An outdoor electronics cabinet has a flush door in a thin sheet face. This ring stiffens the opening and seats the door's seal. Datum: the opening's centre, on the face's outside.

- Face: 2 mm sheet, opening 352 × 386 mm, corner radius 9. Flanges along top and bottom begin 8 mm behind the datum; this part fills the space between.
- Room inside: 396 × 430 mm.
- Rivets, 4 mm, through all three: x = 0 and ±138, y = ±205.
- Door: 350 × 384 × 2.5 mm, flush outside.
- Seal: 7 mm wide, 6 high, squeezed to 4, under the door's edge.
- Hinge screws M4: x = 188, y = ±122 ± 12.5.
- Catch screws M3: x = -188, y = ±122 ± 5.5; each catch is pulled with up to 250 N.
- A 280 × 345 mm plate must pass through.
- 10 a year.

The space between face and flanges is 6 mm, so the ring is 6 mm plate. That also gives the hinges' M4 threads one and a half diameters, which 2 mm sheet can't.

The seal sets the rebate. The door's back lies 2.5 mm in, and the squeezed seal needs 4 mm more, so the floor must be 6.5 mm behind the face. That is 4.5 mm deep in the ring and leaves 1.5 mm of floor. The rebate has the opening's outline, 352 × 386 mm.

The inner opening is 336 × 370 mm: the seal's 7 mm width all round, and ample for the plate. Outside, 391 × 424 mm clears the folds of the cabinet.

A laser cuts the 6061 blank; milling gives the rebate an even depth, on which an even squeeze depends. Rivet holes are plain, screw holes tapped.

CAD program (FreeCAD, mm):

```python
"""Door frame. Lies behind the cabinet's sheet face, with the gasket's rebate toward it.
z = 0 is the frame's back, 8 mm behind the datum, and z points outward."""

import FreeCAD as App
import Part
from FreeCAD import Vector

FOAM_GAP = 4
SEAL_W = 7
CABINET_H = 430
SHEET = 2
RIVET_HOLE = 4.1
RIVET_X = 138
RIVET_FROM_EDGE = 10
DOOR_W, DOOR_H, DOOR_R, DOOR_GAP = 350, 384, 8, 1
DOOR_T = 2.5
DOOR_FRAME, DOOR_FRAME_T, GASKET_IN = (391, 424), 6, (DOOR_W - 2 * SEAL_W, DOOR_H - 2 * SEAL_W)  # the gasket lies in this frame's rebate
REBATE = DOOR_T + FOAM_GAP - SHEET
HINGE_X, HINGE_Z = (DOOR_W + DOOR_GAP) / 2, 122
HOOK_X = -180
TORQUE_HINGE_PX = 25  # screw pitch across the pin
TORQUE_HINGE_PY = 25  # screw pitch along the pin
TOGGLE_CATCH_PLATE_HX = 8  # screw holes behind the bearing line
TOGGLE_CATCH_PLATE_PITCH = 11  # between the two screw holes
FACE_RIVETS = [(x, side * (CABINET_H / 2 - RIVET_FROM_EDGE)) for x in (-RIVET_X, 0, RIVET_X) for side in (-1, 1)]
FIXED_LEAF_HOLES = [(HINGE_X + TORQUE_HINGE_PX / 2, z + dz * TORQUE_HINGE_PY / 2) for z in (-HINGE_Z, HINGE_Z) for dz in (-1, 1)]
CATCH_HOLES = [(HOOK_X - TOGGLE_CATCH_PLATE_HX, z + dz * TOGGLE_CATCH_PLATE_PITCH / 2) for z in (-HINGE_Z, HINGE_Z) for dz in (-1, 1)]


def rounded_box(w, h, t, r, z=0):
    """Box centred on the z axis, standing on z, with its upright edges rounded."""
    box = Part.makeBox(w, h, t, Vector(-w / 2, -h / 2, z))
    upright = [e for e in box.Edges if abs(e.CenterOfMass.z - (z + t / 2)) < 1e-4]
    return box.makeFillet(r, upright)


ring = rounded_box(*DOOR_FRAME, DOOR_FRAME_T, 2)
ring = ring.cut(rounded_box(*GASKET_IN, DOOR_FRAME_T + 2, DOOR_R / 2, -1))
ring = ring.cut(rounded_box(DOOR_W + 2 * DOOR_GAP, DOOR_H + 2 * DOOR_GAP, REBATE + 1, DOOR_R + DOOR_GAP, DOOR_FRAME_T - REBATE))

holes = []
for d, places in ((RIVET_HOLE, FACE_RIVETS), (4, FIXED_LEAF_HOLES), (3, CATCH_HOLES)):
    for x, y in places:
        holes.append(Part.makeCylinder(d / 2, DOOR_FRAME_T + 2, Vector(x, y, -1)))

result = ring.cut(holes)
Part.show(result)
```
